We need the corner joint that holds one arm of a 150 kg multirotor in its flat, octagonal centre frame. A carbon tube, 66 mm outside, comes in along the frame's diagonal and ends 132 mm from the frame's centre. Its rotor pair pushes up with 824 N at 1,165 mm from that centre. The joint sits between two cover plates whose inner faces are 84 mm apart; their M6 screws can go where you like. On each side it meets a beam whose outer face lies 172 mm from the centre, with M5 threads at mid-height, 66 and 84 mm from the beam's middle. Power leads run through the joint into the tube, and their 24 × 13 mm plugs must pass. Cable plugs fill the bay out to 110 mm from the centre. Outdoor use, 1,200 a year.

The tube's bending decides the shape. At the outer face, 208 mm from the centre, it is 824 N × 0.957 m = 789 N m. I hold the tube in two thick walls about 64 mm apart, which turns this into 12 to 13 kN on each and keeps the bearing pressure under 20 MPa. Between them the body is hollow.

All of that is one constant section, so the part is sawn from a 6061-T6 extrusion, 84 mm long. Two 4 mm wings at 45 degrees lap the beams and take two M5 screws each. The socket is bored across the section, 66.2 mm wide for adhesive and 76 mm deep. It stops at a 3 mm ledge, where a 50 mm hole lets leads and plugs through.

Each sawn face gets four blind M6 threads in the solid corners of the walls. A fifth, on the centre line, lets a plate screw run on into the tube as a pin, so the joint doesn't rely on glue alone.

The model, in CadQuery:

```python
"""Frame corner. The origin is on the tube's axis at the outer face, 208 mm from the frame's centre; x points outward, z up."""

import math
import cadquery as cq

SIDES = (1, -1)
ROOT2 = math.sqrt(2)
PITCH = {3: 0.5, 4: 0.7, 5: 0.8, 6: 1.0, 8: 1.25, 10: 1.5}
CLEAR = {3: 3.4, 4: 4.5, 5: 5.5, 6: 6.6, 8: 8.4}
CORE = {d: d - pitch for d, pitch in PITCH.items()}  # tap drills
BOND = 0.2  # on the diameter of a bonded socket


def both(half):
    """A half outline and its mirror image about the u axis."""
    return [*half, *((x, -y) for x, y in reversed(half))]


FRAME_HALF, FRAME_H = 176, 42
CORNER_R, CORNER_LENGTH, CORNER_W = 208, 79, 41
CORNER_FACE = FRAME_HALF * ROOT2 - CORNER_R
WING_END, WING_T = 58, 4
SOCKET = 76
CABLE_WAY = 50  # through the corners
STUB_D = 66
CORNER_PIN = -68
CORNER_SCREWS = [(x, s * 34.5) for x in (-16, -72) for s in SIDES]
WING_SCREWS = (66, 84)

tip_x = (WING_END + FRAME_HALF) / ROOT2 - CORNER_R
tip_y = (FRAME_HALF - WING_END) / ROOT2
step = WING_T / ROOT2
root_x = CORNER_FACE - 2 * step - CORNER_W

# The body with its two wings
body = (
    cq.Workplane("XY", origin=(0, 0, -FRAME_H))
    .polyline(both([(0, CORNER_FACE), (tip_x, tip_y), (tip_x - step, tip_y - step), (root_x, CORNER_W), (-CORNER_LENGTH, CORNER_W)]))
    .close()
    .extrude(2 * FRAME_H)
)
body = body.edges("|Z and (>X or <X)").fillet(3)
body = body.edges("|Z").filter(lambda e: abs(e.Center().y) > tip_y - step - 0.1).fillet(1)
body = body.edges("|Z").filter(lambda e: abs(e.Center().x - root_x) < 0.1).fillet(1.5)

# The pocket through its height
pocket = (
    cq.Workplane("XY", origin=(0, 0, -FRAME_H - 1))
    .polyline(both([(-12, 28), (-22.5, 28), (-22.5, 38.5), (-65.5, 38.5), (-65.5, 11), (-61, 7)]))
    .close()
    .extrude(2 * FRAME_H + 2)
    .edges("|Z")
    .fillet(3)
)

# The tube's socket and the cable way
socket = (
    cq.Workplane("YZ", origin=(1, 0, 0))
    .circle((STUB_D + BOND) / 2)
    .extrude(-(SOCKET + 1))
    .circle(CABLE_WAY / 2)
    .extrude(-(CORNER_LENGTH + 2))
)

# M6 threads from above; a blind thread has three pitches of core hole under it
corner_holes = (
    cq.Workplane("XY", origin=(0, 0, FRAME_H))
    .pushPoints(CORNER_SCREWS)
    .circle(6 / 2)
    .extrude(-15)
    .pushPoints(CORNER_SCREWS)
    .circle(CORE[6] / 2)
    .extrude(-(15 + 3 * PITCH[6]))
    .pushPoints([(CORNER_PIN, 0)])
    .circle(6 / 2)
    .extrude(-10)
)

# Where a beam's screws meet a wing; x runs along the beam from its middle
wing_face = cq.Plane(
    origin=(FRAME_HALF / ROOT2 - CORNER_R, FRAME_HALF / ROOT2, 0),
    xDir=(1, -1, 0),
    normal=(1, 1, 0),
)
wing_holes = (
    cq.Workplane(wing_face)
    .pushPoints([(along, 0) for along in WING_SCREWS])
    .circle(CLEAR[5] / 2)
    .extrude(-(WING_T + 0.3))
)

result = (
    body.cut(pocket)
    .cut(socket)
    .cut(corner_holes)
    .cut(corner_holes.mirror("XY"))
    .cut(wing_holes)
    .cut(wing_holes.mirror("XZ"))
)
```
